This block forms the front end of an oil cylinder that balances a robot's arm, and joins it to two gas accumulators at up to 200 bar. Distances are back from its front face, along the rod's axis. A gland with a 64 mm spigot, 17 mm long, is held there by six M8 screws on an 82 mm circle. A steel barrel, 75 mm outside and 63 inside, is welded in from behind and ends at 53 mm. The accumulators are ellipsoids, 146 mm across and 184 long, with their middle 110 mm from the port and M22 × 1.5 studs 14 mm long. They must lie back along the barrel, one above and one below. A gauge and a pressure switch on the left side, a fill valve and a relief plug, all M10 × 1 with 8 mm threads, need the same oil. We build 200 a year.

I mill it from a solid S355 block, 67 mm long, 100 wide and 228 high, as that steel welds well to the barrel.

The accumulators' ports are 88 mm off the axis. Lying parallel to the barrel, a vessel of 73 mm radius would cut 22.5 mm into it. I tilt both port faces by 20°. The vessel's middle then lies 88 + 110 × sin 20° = 125.6 mm off the axis, and its flank reaches 75.5 mm in from there, which clears the barrel by about 13 mm.

From top and bottom a 9 mm drilling runs into the 64 mm bore, 27 mm behind the front face and so clear of the gland's spigot. Each drilling meets one accumulator port and one 6 mm way from the left side. Its outer end takes the fill valve or the relief plug, so no drilling needs a blanking plug.

The wall beside the bore is 18 mm, of which a gland screw's thread takes 8 and leaves 10. There 200 bar give 20 × 32 / 10 = 64 MPa. The barrel's seat is 14 mm deep and 0.1 mm wide of it, for the weld.

CAD program (CadQuery, mm):

```python
"""Manifold. x runs forward along the rod from the cylinder's rear pin, so the front face is at x = 465; y is to the left, z up."""

import math
import cadquery as cq

LEAD = 0.8  # lead-in chamfer of a seat
DRILL_POINT = 118
FRONT = (1, 0, 0)
REAR = (-1, 0, 0)
LEFT = (0, 1, 0)


def facing(origin, normal):
    return cq.Plane(origin, xDir=LEFT if abs(normal[0]) > 0.9 else FRONT, normal=normal)


def polar(radius, angle):
    return radius * math.cos(math.radians(angle)), radius * math.sin(math.radians(angle))


def ring(count, radius, start):
    return [polar(radius, start + 360 * k / count) for k in range(count)]


def spin(points, on):
    """Revolves (radius, height) points about the plane's normal."""
    section = cq.Plane(on.origin, xDir=on.xDir, normal=on.yDir * -1)
    return cq.Workplane(section).polyline(points).close().revolve(360, (0, 0, 0), (0, 1, 0))


def seat(on, d, depth):
    """A round recess below a plane."""
    r = d / 2
    return spin([(0, 0), (r + LEAD, 0), (r, -LEAD), (r, -depth), (0, -depth)], on)


def drill_tip(radius):
    return radius / math.tan(math.radians(DRILL_POINT / 2))


def drilled(on, d, depth, through=False):
    r = d / 2
    return spin([(0, 1), (r, 1), (r, -depth), (0, -depth - (0 if through else drill_tip(r)))], on)


def tapped(on, size, thread, pitch):
    """Thread at its major diameter, core hole and drill point."""
    r, core, depth = size / 2, round(size - pitch + 0.01, 1) / 2, thread + 2 * pitch
    return spin([(0, 1), (r, 1), (r, -thread), (core, -thread), (core, -depth), (0, -depth - drill_tip(core))], on)


BARREL_D = 75
BARREL_BORE = 63
MANIFOLD_X, MANIFOLD_HALF, MANIFOLD_WIDTH, PORT_AT, PORT_TILT, PASSAGE_X = (398, 465), 114, 100, (405, 88), 20, 438
PORTS = [
    cq.Plane(
        (PORT_AT[0], 0, side * PORT_AT[1]),
        xDir=LEFT,
        normal=(-math.cos(math.radians(PORT_TILT)), 0, side * math.sin(math.radians(PORT_TILT))),
    )
    for side in (1, -1)
]
GLAND_SCREWS = [facing((MANIFOLD_X[1], y, z), FRONT) for y, z in ring(6, 41, 0)]
OIL_PLUGS = [facing((PASSAGE_X, 0, side * MANIFOLD_HALF), (0, 0, side)) for side in (1, -1)]
GAUGE_PORT, SWITCH_PORT = (facing((PASSAGE_X, MANIFOLD_WIDTH / 2, z), LEFT) for z in (60, -60))
MANIFOLD_HOLES = [
    *(drilled(plug, 9, 86, through=True) for plug in OIL_PLUGS),
    *(tapped(plug, 10, 11, 1) for plug in OIL_PLUGS),
    *(tapped(port, 22, 16, 1.5) for port in PORTS),
    *(drilled(port, 9, 36) for port in PORTS),
    *(tapped(port, 10, 11, 1) for port in (GAUGE_PORT, SWITCH_PORT)),
    *(drilled(port, 6, 49) for port in (GAUGE_PORT, SWITCH_PORT)),
    *(tapped(screw, 8, 16, 1.25) for screw in GLAND_SCREWS),
]

run = math.tan(math.radians(PORT_TILT))
half = [
    (MANIFOLD_X[1], MANIFOLD_HALF),
    (PORT_AT[0] + (MANIFOLD_HALF - PORT_AT[1]) * run, MANIFOLD_HALF),
    (MANIFOLD_X[0], PORT_AT[1] - (PORT_AT[0] - MANIFOLD_X[0]) / run),
]

manifold = (
    cq.Workplane("XZ")
    .workplane(offset=-MANIFOLD_WIDTH / 2)
    .polyline(half + [(x, -z) for x, z in half[::-1]])
    .close()
    .extrude(MANIFOLD_WIDTH)
    .edges("|Y")
    .fillet(5)
    .cut(seat(facing((MANIFOLD_X[0], 0, 0), REAR), BARREL_D + 0.1, 14))
    .cut(seat(facing((MANIFOLD_X[1], 0, 0), FRONT), BARREL_BORE + 1, 54))
)
manifold = cq.Workplane(obj=manifold.val().cut(*(hole.val() for hole in MANIFOLD_HOLES)).clean())

result = manifold
```
